- Houses a motor's power terminals, on a flat pad on top of the motor.
- Datum: the pad's middle; x across the motor, y backward, z up.
- Pad, under a 0.8 mm gasket: M4 threads at (±17, -12), (-17, 0) and (±15, 15).
- Leads rise at (0, -8) through a grommet for a 12 mm hole.
- Terminal block 40 x 12, 17 high with its barriers, at (0, 15).
- Conduit elbow M20 x 1.5 on the +x side, at y 0, z 17.5, axis level.
- Lid: its joint plane rises by 23° toward +x and passes z 20.5 at x -1.5. From there, in that plane, three M3 screws at (34, ±28) and (-43, 0); the lid covers 81 x 69 and an ear at the third screw.
- Beside the pad, at (-40.5, 0), the motor has a relief 8 wide and 2.5 deep, for the third lid screw's nut and end.
- Room: 52 above the pad.
- Oil splash; must be earthed. 6,000 a year.

Steel earths through its screws, as long as the paint is left off round their holes, and takes a conduit's pull. At 6,000 a year a drawn DC01 shell, blanked, restruck, trimmed and pierced, is tight without a welded seam. The sheet is 1.5 mm, a panel thickness that grommets are sold for.

It is drawn square to the lid's joint, so the rim comes out flat for the seal. The floor then lies at 23° to the rim. The outlet's wall stands upright at x = 31, so the elbow seats squarely; seen from the rim it leans outward by 23° and leaves the punch freely. It is about 34 mm high, enough for the 20.5 mm hole. The other walls have 2° or more of draft.

Facets at 45° cut the corners on the outlet side, to clear the lid screws. Rounded corners let the sheet flow. But the rim's root has a radius of only 1.5 mm outside, and the floor's edge 2.1 mm inside: a draw about 30 mm deep can tear over edges that sharp, and wants about four sheet thicknesses, 6 mm. So the deep side is drawn with 6 mm radii, and a second die strikes them to size before the rim is trimmed. The rim has 4.2 mm holes for clinch nuts, as 1.5 mm of steel holds too little M3 thread.

CAD program (CadQuery, mm):

```python
"""Terminal box, drawn square to its rim: Z = 0 is the rim's top face, and the origin lies at x -1.5, z 20.5 from the pad's middle."""

import math
import cadquery as cq

CLEAR = {3: 3.4, 4: 4.5, 5: 5.5}
WASHER = (4.3, 9, 0.8)  # ISO 7089 M4
GASKET_GAP = WASHER[2]
RIM_SLOPE, RIM_AT = 23, (-1.5, 20.5)
RIM_L = 81
RIM_W = 69
RIM_R = 5.5
BOX_T, BOX_RIGHT, BOX_LEFT, BOX_SIDE, BOX_FACET = 1.5, 31, 35, 29, 35.5
CLINCH = (4.2, 0.9, 6.3, 1.5)
LID_SCREWS = ((34, -28), (34, 28), (-43, 0))
EAR_R = 6.5
OUTLET_H = 17.5
OUTLET_HOLE = 20.5
GROMMET_AT, GROMMET = (0, -8), (12, 9, 16, 2, 14)  # hole, bore, flange, its thickness, sleeve
BLOCK_Y = 15
BLOCK_SCREW_X = 15
BOX_SCREWS = ((-17, -12), (17, -12))
EARTH_AT = (-17, 0)


def sin(angle):
    return math.sin(math.radians(angle))


def cos(angle):
    return math.cos(math.radians(angle))


def tan(angle):
    return math.tan(math.radians(angle))


def polar(r, angle):
    return r * cos(angle), r * sin(angle)


def pad_screws():
    return [*BOX_SCREWS, EARTH_AT, (-BLOCK_SCREW_X, BLOCK_Y), (BLOCK_SCREW_X, BLOCK_Y)]


# the pad's frame, seen from the rim
LEVEL = cq.Location(cq.Vector(0, 0, 0), cq.Vector(0, 1, 0), RIM_SLOPE) * cq.Location(
    cq.Vector(-RIM_AT[0], 0, -RIM_AT[1])
)


def wall(point, normal, inset, level=True):
    """All that lies outside a wall, moved in by inset; level: given from the pad, else from the rim."""
    normal = cq.Vector(*normal)
    face = cq.Face.makePlane(400, 400, cq.Vector(*point) - normal * inset, normal)
    outside = cq.Solid.extrudeLinear(face, normal * 200)
    return outside.moved(LEVEL) if level else outside


def box_form(inset):
    """The box's outside (inset 0) or inside (inset BOX_T), under a slab: the shapes of die and punch."""
    rim_top = RIM_AT[1] + (BOX_RIGHT - RIM_AT[0]) * tan(RIM_SLOPE)
    walls = [
        wall((BOX_RIGHT, 0, 0), (1, 0, 0), inset),
        wall((-BOX_LEFT, 0, 0), (-cos(3), 0, -sin(3)), inset, level=False),
    ]
    for s in (-1, 1):
        walls.append(wall((0, s * BOX_SIDE, 0), (0, s * cos(2), -sin(2)), inset, level=False))
        walls.append(
            wall((*polar(BOX_FACET, s * 45), rim_top - 4), (*polar(cos(6), s * 45), sin(6)), inset)
        )  # clears a lid screw
    walls.append(wall((0, 0, GASKET_GAP), (0, 0, -1), inset))

    form = cq.Workplane("XY", origin=(0, 0, 2)).rect(150, 150).extrude(-60)
    for outside in walls:
        form = form.cut(outside)

    floor = cq.selectors.DirectionMinMaxSelector(cq.Vector(-sin(RIM_SLOPE), 0, -cos(RIM_SLOPE)), True)
    flats = [*form.faces(">Z").edges().vals(), *form.faces(floor).edges().vals()]
    form = form.edges().filter(lambda e: not any(e.isSame(f) for f in flats)).fillet(5.5 - inset)
    form = form.faces(floor).edges().fillet(3.6 - inset)

    z = inset - BOX_T
    form = form.union(cq.Workplane("XY", origin=(0, 0, z)).rect(130, 130).extrude(10))
    # the edges where the tub meets its flat
    root = cq.selectors.BoxSelector((-60, -60, z - 0.001), (60, 60, z + 0.001))
    return form.edges(root).fillet(1.5 + inset)


rim = (
    cq.Workplane("XY")
    .rect(RIM_L, RIM_W)
    .extrude(-60)
    .edges("|Z")
    .fillet(RIM_R)
    .union(cq.Workplane("XY").pushPoints([LID_SCREWS[2]]).circle(EAR_R).extrude(-60))
    .edges("|Z")
    .filter(lambda e: abs(e.Center().y) < 2 * EAR_R)
    .fillet(4)
)

floor_holes = (
    cq.Workplane("XY", origin=(0, 0, GASKET_GAP))
    .pushPoints([GROMMET_AT])
    .circle(GROMMET[0] / 2)
    .pushPoints(pad_screws())
    .circle(CLEAR[4] / 2)
    .extrude(2 * BOX_T, both=True)
)
outlet = (
    cq.Workplane("YZ", origin=(BOX_RIGHT, 0, OUTLET_H))
    .circle(OUTLET_HOLE / 2)
    .extrude(2 * BOX_T, both=True)
)
lid_holes = (
    cq.Workplane("XY")
    .pushPoints(LID_SCREWS)
    .circle(CLINCH[0] / 2)
    .extrude(1.5 * BOX_T, both=True)
)

box = (
    box_form(0)
    .intersect(rim)
    .cut(box_form(BOX_T))
    .cut(floor_holes.val().moved(LEVEL))
    .cut(outlet.val().moved(LEVEL))
    .cut(lid_holes)
)

result = box
```
